- One of a pair that joins the two halves of a lifting beam where another beam crosses between them.
- Datum: the crossing's centre, at the level of both beams' undersides.
- Halves: mild-steel tubes, 40 wide and 60 high, ending 86 mm either side of the centre. One cheek lies on each side of them.
- Crossing beam: 40 wide and 60 high. Either beam rises 20 mm while the other stays down.
- Room: a channel 64 mm wide. A deck lies 57.5 mm above the datum, with a slot too narrow for the cheeks, which must stay below it when raised.
- Load: glass on the beam bends the joint with 390 N m, shared by the pair.
- 160 a year.

The joint has to pass under the crossing beam, so each cheek is a flat plate with a notch. Laser cutting makes the outline in one step from 6.35 mm S235, which is then welded to the tubes.

The notch is 56 mm wide, 8 mm clear on each side of the beam. Its floor lies 24.5 mm below the datum, so 4.5 mm is left when the halves rise. The top edge lies 33.5 mm above the datum and stops 4 mm under the deck when raised.

Below the notch 40 mm of plate remains, the weakest section. For the pair, 390 N m over 2 x 6.35 x 40² / 6 gives 115 MPa, half of yield.

Each cheek is 520 mm long, which laps each tube by 174 mm for the welds. The lower edge slopes up toward the ends, where the moment has passed into the tubes. All corners have a 5 mm radius.

The model, in build123d:

```python
"""Crossing cheek. Joins the lifting beam's two halves under the beam that crosses it.

Drawn flat: x runs along the halves from the crossing's centre, y up from the lower edge, which lies 64.5 mm below the datum.
"""

from collections import defaultdict
from build123d import *

CHEEK_T = 6.35
CHEEK_L = 520
CHEEK_H = 98
CHEEK_NOTCH = (56, 40)
RIGHT = (1, 0, 0)
FAR = (0, 1, 0)
UP = (0, 0, 1)
CUT = Mode.SUBTRACT


def at(point, z=UP, x=None):
    """A place: its origin, and where a piece's z and x point."""
    return Plane(point, x_dir=x or (FAR if abs(z[0]) > 0.9 else RIGHT), z_dir=z).location


def bore(holes):
    """Drills the piece that is being built; threads are plain, at the major diameter."""
    kinds = defaultdict(list)
    for hole in holes:
        kinds[hole[2:]].append(at(hole.at, tuple(-v for v in hole.along)))
    for (d, depth, tap, tap_depth, sink, seat, is_blind, *_), places in kinds.items():
        mouth = (sink / 2, 0), (d / 2, (d - sink) / 2)
        mouth = mouth if sink else ((seat[0] / 2, 0), (seat[0] / 2, -seat[1]), (d / 2, -seat[1])) if seat else ((tap / 2, 0), (tap / 2, -tap_depth), (d / 2, -tap_depth)) if tap else ((d / 2, 0),)
        with Locations(*places):
            add(turned([(0, 0), *mouth, (d / 2, -depth), (0, -depth - 0.3 * d * is_blind)]), mode=CUT)


def outline(points, radius=0, plane=Plane.XY):
    with BuildSketch(plane) as sketch:
        Polygon(*(points if sum(a[0] * b[1] - a[1] * b[0] for a, b in zip(points, [*points[1:], points[0]])) > 0 else points[::-1]), align=None)
        if radius:
            fillet(sketch.vertices(), radius)
    return sketch.sketch


def turned(profile):
    """A round body about z from (radius, z) points."""
    with BuildPart() as body:
        revolve(outline(profile, plane=Plane.XZ), Axis.Z)
    return body.part


def flat(face, t, holes=()):
    with BuildPart() as plate:
        extrude(face, t)
        bore(holes)
    return plate.part


end, gap, floor = CHEEK_L / 2, CHEEK_NOTCH[0] / 2, CHEEK_NOTCH[1]
half = [(90, 0), (end, 70), (end, CHEEK_H), (gap, CHEEK_H), (gap, floor)]

result = flat(outline(half + [(-x, z) for x, z in half[::-1]], 5), CHEEK_T)
```
